A steriliser's domed lid is held down by a screw that presses on a boss at its centre. The dome is too thin to take that push at the boss alone, and this part reinforces it. All sizes are about the lid's axis.
- The dome is 304, 3 mm thick, with an outer surface of 278 mm radius. It is truly spherical out to 320 mm diameter.
- The boss passes through the dome at 72 mm diameter and has a 75 mm shoulder above.
- The screw pushes down with up to 26 kN, while steam at 0.24 MPa pushes up from inside.
- Hot to 134 °C, in plain view, and wiped often.
- 1,500 a year.

At the boss, 26 kN on a 72 mm circle is 115 N for each millimetre of edge, too much bending for 3 mm sheet. A thick disc over the dome moves that edge outward. At 176 mm diameter the thin dome takes over with 47 N/mm, even if I ignore the steam pushing up beneath the pad.

The pad is 8 mm thick, so there are 11 mm of steel round the boss, and the shear there is 26,000 / (π × 72 × 11) = 10 MPa. It is 304 like the dome, so the two weld together without trouble and both stand cleaning.

Its underside has the dome's own 278 mm radius, so it lies flat on it and the load passes by contact, not only through the welds. I spin it over a mandrel, which costs little for a plain shallow cap at this number. The 72 mm hole is cut afterwards to fit the boss.

Welded all round at the boss and at its rim, a closed pad would shut in air that can blow through the last of the weld, and it would hide a steam leak from the dome below. So it has one 3 mm vent hole, 60 mm from the axis. I drill it before the pad is welded on, so that it goes through the pad only; after welding, heat-proof grease in the hole keeps wash water out but lets leaking steam show.

The model, in CadQuery:

```python
"""Lid pad, drawn crown down, as it lies on the mandrel.

z = 0 is the crown of its underside, where the centre hole is cut later; its outside faces -Z.
"""

from math import sqrt
import cadquery as cq

PLATE = 3
DOME_R = 275
PAD_D = 176
PAD_T = 8
SPIGOT_D = 72
VENT_D = 3
VENT_R = 60  # from the axis, clear of both welds

PAD_R = DOME_R + PLATE


def on_sphere(r, x):
    return x, PAD_R - sqrt(r * r - x * x)


outer_r = PAD_R + PAD_T
rim_x = PAD_D / 2 * outer_r / PAD_R

pad = (
    cq.Workplane("XZ")
    .moveTo(0, 0)
    .threePointArc(on_sphere(PAD_R, PAD_D / 4), on_sphere(PAD_R, PAD_D / 2))
    .lineTo(*on_sphere(outer_r, rim_x))
    .threePointArc(on_sphere(outer_r, rim_x / 2), (0, -PAD_T))
    .close()
    .revolve(360, (0, 0, 0), (0, 1, 0))
)

centre_hole = (
    cq.Workplane("XY")
    .workplane(offset=-2 * PAD_T)
    .circle(SPIGOT_D / 2)
    .extrude(6 * PAD_T)
)

# Drilled before welding, so that the dome below stays whole
vent_hole = (
    cq.Workplane("XY")
    .workplane(offset=-2 * PAD_T)
    .center(0, VENT_R)
    .circle(VENT_D / 2)
    .extrude(6 * PAD_T)
)

result = pad.cut(centre_hole).cut(vent_hole)
```
